Behind each hip of a walking robot, a drive's plugs and leads lie open in the rear face of an aluminium link. They need a cover. Yearly number: 200.

Datum: the drive's axis on that flat rear face, with a line from it to a cable hole.

- The drive sits in a 65 mm bore around the axis.
- The 8 mm cable hole is 54 mm along the line. The lead from it stands up to 12 mm off the face on its way to the plug.
- A second lead leaves straight outward, 22.5 mm along the line and 5.1 mm to the left of it, seen from outside with the line pointing up. It passes through a slit rubber grommet made for an 11 mm hole in a 1.5 mm panel, with a 15 mm flange.
- M3 threads are 42 mm from the axis on both sides, square to the line.
- The face is flat to 50 mm from the axis all round, and to 59.5 mm along the line.
- It sees knocks and hands, but no working load.

The cover has to enclose a round bore and a cable hole off to one side, so its outline is a 96 mm circle drawn out into a tail that ends 59.5 mm from the axis. Sintered PA12, painted, gives this hollow shape without a mould.

It is 19 mm high with a 2 mm roof. The 17 mm inside leaves 5 mm over the highest lead, so the lead isn't pinched. The wall round the circle is 2.5 mm, and the top edge is rounded by 4 mm because people will touch it.

Two bosses grow inward from the wall at the M3 threads. Each screw head sits down a 6.5 mm well on a 3 mm floor, so a short screw does and the head is hidden. For the grommet, an 11 mm hole has a 17 mm spot face 0.5 mm deep, which thins the roof to the 1.5 mm that the grommet grips.

The model, in CadQuery:

```python
"""Hip lid. Covers the roll module's sockets and lets the leg's cable out."""

import math
import cadquery as cq

CLEAR = {2: 2.4, 2.5: 2.9, 3: 3.4, 4: 4.5, 5: 5.5, 6: 6.6, 8: 9}
COUNTERBORE = {2.5: 5, 3: 6.5, 4: 8, 5: 10, 6: 11}
LEG_MOUTH = (9, 4.6, 5.5)  # twin sockets for power and CAN, in and out: a mouth's width and depth, and the socket's height
GROMMET_HOLE = 11  # it passes a leg lead's plug; the grommet is slit
LEG_BOARD = 58
WALL = 2
STUD_FLOOR = 3
HEIGHT = 19


def belt(*wheels):
    """An outline that runs anticlockwise round circles (u, v, radius)."""
    runs = []
    for (u, v, r), (p, q, s) in zip(wheels, (*wheels[1:], wheels[0])):
        angle = math.atan2(q - v, p - u) - math.acos((r - s) / math.hypot(p - u, q - v))
        runs.append((angle, (u + r * math.cos(angle), v + r * math.sin(angle)), (p + s * math.cos(angle), q + s * math.sin(angle))))
    outline = cq.Workplane("XY").moveTo(*runs[-1][2])
    for (u, v, r), (a, _, _), (b, end, onward) in zip(wheels, (runs[-1], *runs), runs):
        middle = a + ((b - a) % math.tau) / 2
        outline = outline.threePointArc((u + r * math.cos(middle), v + r * math.sin(middle)), end).lineTo(*onward)
    return outline.close()


socket_y = LEG_BOARD / 2 - 6.5
mouth_x = LEG_MOUTH[0] / 2 + 0.6
HIP_GROMMET = (-socket_y, -mouth_x, 18.5)  # in the hip's lid, over the mouth that feeds the leg

bosses = cq.Workplane("XY").pushPoints([(0, 46), (0, -46)]).circle(10).extrude(HEIGHT - WALL)
pocket = belt((0, 0, 45.5), (-53, 8, 4.7), (-53, -8, 4.7)).extrude(HEIGHT - WALL).cut(bosses)

result = (
    belt((0, 0, 48), (-53.5, 10, 6), (-53.5, -10, 6))
    .extrude(HEIGHT)
    .faces(">Z")
    .edges()
    .fillet(4)
    .cut(pocket)
    .faces(">Z")
    .workplane(origin=(0, 0, 0))
    .pushPoints([HIP_GROMMET[:2]])
    .cboreHole(GROMMET_HOLE, 17, HEIGHT - HIP_GROMMET[2])
    .pushPoints([(0, 42), (0, -42)])
    .cboreHole(CLEAR[3], COUNTERBORE[3], HEIGHT - STUD_FLOOR)
)
```
